This clutch links a pipette's setting wheel to its counter. For recalibration a slider pushes it 1.4 mm down, out of the wheel, and holds it still while the wheel turns on. Heights are from mid-height of the wheel's teeth, on the spindle axis.

- **Wheel:** 50 pointed face teeth, flanks 35° from the axis, 12.5 mm across, one facing the display. Inside them a 9 mm hub reaches −3.9, and snap arms 8 mm across reach −11.2.
- **Spindle:** 6 mm across; turns with the wheel, also while the clutch is held.
- **Spring:** 8 mm across, 15 mm free, 0.45 N/mm, standing at −20. About 4 N is wanted.
- **Counter gear:** 10 teeth, module 0.35, 10.5 mm in front, heights −7 to −4.1; to turn five times per wheel turn, and stay in mesh throughout.
- **Slider:** a 35° keel, edge at −1.7, moves in from 11.5 to 6.5 mm behind the axis.
- **Ejector key:** leaves 19.2 mm across, and a radius of 6.5 mm below −7.5.

Steam at 121 °C; 50,000 a year.

Four jobs share one axis: face teeth, counter drive, a ramp for the slider and a spring seat. Moulding puts them in one piece. PPSU keeps such small teeth sound in steam.

- **Face teeth:** 50, matching the wheel's. With 3.9 N they slip at 3.9 × 5.4/tan 35° = 30 N·mm plus friction, which spares the counter. The furrows between them run out to about 14.6 mm, past the wheel's 12.5, so the keel can drop into one and hold the clutch.
- **Cone:** 40°, from 18.6 mm across up to the teeth. Its lower edge lies 0.3 mm below the keel, so the keel always rides up it.
- **Gear:** 50 teeth of module 0.35 give 5:1. They are 2.9 mm long and overlap the counter gear by 1.4 mm at rest and 2.8 mm when pushed down.
- **Sleeve:** the keel pushes on one side only. The clutch is therefore guided twice, by the wheel's hub at the top and by a 6.1 mm hole on the spindle in its 2 mm floor. The bore between clears the snap arms.
- **Spring seat:** the floor's underside, at −13.6, compresses the spring by 8.6 mm.

The model, in FreeCAD:

```python
"""Clutch. A cone on top for the calibration slider runs up into the face teeth that the wheel drives; the counter's drive gear hangs below.

z counts from the clutch's underside, 13.6 mm below mid-height of the wheel's teeth; the display faces -y.
Names ending in _H are heights from the foot of the pipette's handle, where that mid-height is COUPLING_H.
"""

import FreeCAD as App
import Part
from FreeCAD import Vector
from math import acos, cos, pi, radians, sin, tan

DRAFT = 0.6
PLAY = 0.2  # across a running fit
SEAM = 0.1
STEPS = 50  # of 0.02 microlitres in a turn; lock, clutch and counter drive have a tooth for each
CALIBRATE = 5
DECLUTCH = 1.4
SPINDLE_D = 6
COUPLING_H = 96.5
COUPLING_FLANK = 35
HUB_D = 9
CLUTCH_H, CLUTCH_FLOOR, CLUTCH_D, CLUTCH_RIM_H, CLUTCH_SLOPE, DRIVE_H = 82.9, 2, 18.6, 93.9, tan(radians(40)), 91
NOSE_Y = 11.5
KEEL_LEAD = 0.3
SHIFT = 0.3
BACKLASH = 0.06
PRESSURE = radians(20)
DRIVE_MODULE = 0.35
DRIVE_TIP_D = 17.9


def turn(*points):
    """Revolves an outline of (diameter, height) about z."""
    outline = [Vector(d / 2, 0, h) for d, h in points]
    face = Part.Face(Part.makePolygon(outline + outline[:1]))
    return face.revolve(Vector(0, 0, 0), Vector(0, 0, 1), 360)


def post(d, start, end):
    """A round boss or hole, d across at the start and narrowing toward the end."""
    length = abs(end - start)
    way = Vector(0, 0, 1 if end > start else -1)
    return Part.makeCone(d / 2, d / 2 - length * tan(radians(DRAFT)), length, Vector(0, 0, start), way)


def teeth(count, shift, tip_d, module):
    """A root circle with involute teeth; a gap lies on +x."""
    pitch = module * count / 2
    base, root, tip = pitch * cos(PRESSURE), pitch + (shift - 1.25) * module, tip_d / 2

    def half(r):
        a = acos(min(base / r, 1))
        return (module * (pi / 2 + 2 * shift * tan(PRESSURE)) - BACKLASH) / (2 * pitch) + tan(PRESSURE) - PRESSURE - tan(a) + a

    def point(r, angle):
        return Vector(r * cos(angle), r * sin(angle), 0)

    edges = []
    middle = (base + tip) / 2
    for k in range(count):
        gap, tooth = k * 2 * pi / count, (k + 0.5) * 2 * pi / count
        reach = pi / count - half(base)
        right = [point(r, tooth - half(r)) for r in (base, middle, tip)]
        left = [point(r, tooth + half(r)) for r in (tip, middle, base)]
        edges += [
            Part.Arc(point(root, gap - reach), point(root, gap), point(root, gap + reach)).toShape(),
            Part.makeLine(point(root, gap + reach), right[0]),
            Part.Arc(*right).toShape(),
            Part.makeLine(right[2], left[0]),
            Part.Arc(*left).toShape(),
            Part.makeLine(left[2], point(root, tooth + half(base))),
        ]
    return Part.Face(Part.Wire(edges))


def gable_rise(d, flank):
    """Half the height of a face tooth on that diameter."""
    return pi * d / STEPS / 4 / tan(radians(flank))


def gables(d, h, flank):
    """What to cut away to leave pointed face teeth about height h, low toward the display."""
    corners = []
    for k in range(2 * STEPS):
        angle = k * pi / STEPS
        corners.append(Vector(d / 2 * sin(angle), -d / 2 * cos(angle), h - (-1) ** k * gable_rise(d, flank)))
    faces = []
    for k in range(len(corners)):
        a, b = corners[k - 1], corners[k]
        low, high = Vector(0, 0, h), Vector(0, 0, h + 200)
        faces.append(Part.Face(Part.makePolygon([low, b, a, low])))
        faces.append(Part.Face(Part.makePolygon([high, a, b, high])))
    return Part.makeSolid(Part.makeShell(faces))


KEEL_Y = NOSE_Y - CALIBRATE
KEEL_H = COUPLING_H - gable_rise(2 * KEEL_Y, COUPLING_FLANK) - DECLUTCH

gear, rim, edge, sleeve_d = DRIVE_H - CLUTCH_H, CLUTCH_RIM_H - CLUTCH_H, KEEL_H - KEEL_LEAD - CLUTCH_H, HUB_D + 2.4
top = edge + CLUTCH_SLOPE * (CLUTCH_D - HUB_D) / 2

clutch = turn((0, rim), (CLUTCH_D - 0.4, rim), (CLUTCH_D, rim + 0.4), (CLUTCH_D, edge), (HUB_D, top), (0, top))
clutch = clutch.cut(gables(CLUTCH_D + 1, COUPLING_H - CLUTCH_H, COUPLING_FLANK))

drive = teeth(STEPS, -SHIFT, DRIVE_TIP_D, DRIVE_MODULE).extrude(Vector(0, 0, rim - gear))
drive.translate(Vector(0, 0, gear))
drive = drive.cut(post(DRIVE_TIP_D - 3.7, gear, rim))

clutch = clutch.fuse(drive).removeSplitter()
clutch = clutch.fuse(post(sleeve_d, rim, 0)).removeSplitter()
clutch = clutch.cut(post(HUB_D + PLAY, top, CLUTCH_FLOOR))
clutch = clutch.cut(Part.makeCylinder((SPINDLE_D + SEAM) / 2, CLUTCH_FLOOR))

result = clutch.removeSplitter()
Part.show(result)
```
